In each main gearbox of a robot arm, a countershaft's pinion drives a large gear. Castings and hardening leave the backlash uncertain, so the shaft's bearing needs a carrier that can shift it after the case is shut.

- Housing: 48 mm bore at least 20 mm deep, with a flat face 70 mm across outside and two M5 threads opposite each other on a 58 mm circle.
- Bearing: taper roller 32004, 42 mm outside and 15 mm wide, plus a 0.5 mm shim behind it. The carrier must slide over its outer ring.
- Adjustment: up to 0.1 mm toward the large gear, in steps, visible from outside, locked afterwards. The shaft's other bearing is shifted by the same amount, in an eccentric carrier of its own, so that the shaft stays parallel to the gear's axis.
- Radial load up to 10.5 kN, with thrust outward.
- Oil inside, abrasive dust outside.
- 60 a year.

Turning an eccentric is the simplest way to shift a bearing from outside. The bearing's seat is bored 0.1 mm off the bush's own axis, so rotating the bush moves the shaft toward the gear or away.

Sixteen holes in the flange give steps of 22.5°, and any opposite pair meets the two M5 threads. The first step from the neutral position moves the shaft by 0.1·sin 22.5° = 0.04 mm. A drilled mark shows the direction of the throw. The load turns the bush with only 10.5 kN × 0.1 mm = 1 N m. The screws must also hold the taper bearing's thrust, about 10.5 kN / (2 × 1.6) = 3.3 kN. Even in class 8.8, two M5 screws clamp with about 7 kN each, 14 kN together, so two are plenty.

The seat is 42.01 mm, a sliding fit, and 15.5 mm deep to take the shim. Its outer end is closed, which takes the thrust and keeps the oil in. An O-ring lies in a step under the flange.

C45 bar is turned, and the seat is bored in a separate set-up.

CAD program (OpenSCAD, mm):

```openscad
// Outer bush.

$fn = 96;
eps = 0.01;

// taper roller bearing 32004
bearing_outside = 42;
bearing_width = 15;
sliding_fit = 0.01;
seat_d = bearing_outside + sliding_fit;

shim = 0.5;
radial_groove = 2.6;
groove_depth = 1.5;
lead_in = 0.5;  // chamfer of seats and shaft ends
snug = 0.02;  // comes off a bush that is turned in its bore
mark_d = 3;  // the drilled mark on the side of the throw
mark_depth = 1;
length = 20;  // under the flange
bush_d = 48;
bush_throw = 0.1;
bush_flange_d = 68;
bush_flange = 4;
bush_holes_d = 58;
bush_holes = 16;
screw_clearance = 5.5;  // M5
relief_d = 34;

// Half section of the turned piece.
// Square outer corners get the lead-in chamfer.
module half_section() {
    r = (bush_d - snug) / 2;
    groove_r = bush_d / 2 - groove_depth;
    flange_r = bush_flange_d / 2;
    polygon([
        [0, -length],
        [r - lead_in, -length],
        [r, -length + lead_in],
        [r, -radial_groove - lead_in],
        [r - lead_in, -radial_groove],
        [groove_r, -radial_groove],
        [groove_r, 0],
        [flange_r - lead_in, 0],
        [flange_r, lead_in],
        [flange_r, bush_flange - lead_in],
        [flange_r - lead_in, bush_flange],
        [0, bush_flange]
    ]);
}

// A bored seat with its lead-in, upward from its mouth at z = 0.
module seat(diameter, depth) {
    translate([0, 0, -eps]) {
        cylinder(d = diameter, h = depth + eps);
        cylinder(r1 = diameter / 2 + lead_in + eps, r2 = diameter / 2, h = lead_in + eps);
    }
}

// z = 0 is under its flange, and the throw lies along x.
module eccentric_bush() {
    difference() {
        rotate_extrude() half_section();

        translate([bush_throw, 0, -length]) {
            seat(seat_d, bearing_width + shim);
            translate([0, 0, -eps])
                cylinder(d = relief_d, h = bearing_width + shim + 1 + eps);
        }

        for (k = [0 : bush_holes - 1])
            rotate([0, 0, 360 * k / bush_holes])
                translate([bush_holes_d / 2, 0, -eps])
                    cylinder(d = screw_clearance, h = bush_flange + 2 * eps);

        translate([20, 0, bush_flange - mark_depth])
            cylinder(d = mark_d, h = mark_depth + eps);
    }
}

eccentric_bush();
```
